Design the shaft of a small drone motor. It carries the rotor and the propeller. Heights are from the motor's seat, upward.

- Two ball bearings at 0.3 to 4.3 mm and 19.5 to 23.5 mm, bores 2.992 to 3.000 mm. The shaft must slide through both.
- The rotor's aluminium cap has a 2.96 mm hole from 23.75 to 29.5 mm and has to drive the shaft without a key.
- The propeller's slit collet, 3 mm bore, reaches from 30 to 41 mm and closes on the shaft.
- A retaining clip for a 2.3 mm groove, 0.6 mm thick, sits under a 0.5 mm washer below the lower bearing. It holds 7 N of upward thrust.
- Torque up to 0.14 N m; frequent crashes.
- 4,000 shafts a year.

One diameter can serve every neighbour. At 2.99 mm the shaft slides through both bearings, fits the collet, and is 0.03 mm larger than the cap's hole, which makes the press fit that carries the torque. With no steps, it can be ground straight through, quickly and accurately.

Stainless 420 is hardened after turning, so that crashes are less likely to bend it and the bearings don't mark it. At 0.14 N m the twisting stress is 27 MPa.

It runs from -2.5 to 39 mm, 41.5 mm in all, which gives the collet 9 mm to grip. The clip's groove is 2.3 mm across and 0.65 mm wide, with its lower face at -0.8 mm. The 7 N make under 2 MPa in its core, and 1.4 mm of full diameter remains below it. Both ends have 0.3 mm chamfers for threading through the bearings and the cap.

The part in CadQuery (millimetres):

```python
"""Shaft."""

import cadquery as cq

SHAFT_D = 3
JOURNAL_D = SHAFT_D - 0.01  # the whole shaft: it slides through the bearings' bores of 2.992 to 3.000
WASHER_T = 0.5
CLIP_GROOVE = 2.3
CLIP_T = 0.6
LOWER_BEARING_Z = 0.3
CLIP_Z = LOWER_BEARING_Z - WASHER_T - CLIP_T
SHAFT_Z = (-2.5, 39)
EDGE = 0.3  # lead-in and broken edge

GROOVE_TOP = CLIP_Z + CLIP_T + 0.05
# (radius, z) points
SHAFT_OUTSIDE = [(JOURNAL_D / 2 - EDGE, SHAFT_Z[0]), (JOURNAL_D / 2, SHAFT_Z[0] + EDGE), (JOURNAL_D / 2, CLIP_Z), (CLIP_GROOVE / 2, CLIP_Z), (CLIP_GROOVE / 2, GROOVE_TOP),
                 (JOURNAL_D / 2, GROOVE_TOP), (JOURNAL_D / 2, SHAFT_Z[1] - EDGE), (JOURNAL_D / 2 - EDGE, SHAFT_Z[1])]

shaft = (
    cq.Workplane("XZ")
    .polyline([(0, SHAFT_Z[0]), *SHAFT_OUTSIDE, (0, SHAFT_Z[1])])
    .close()
    .revolve(360, (0, 0), (0, 1))
)

result = shaft
```
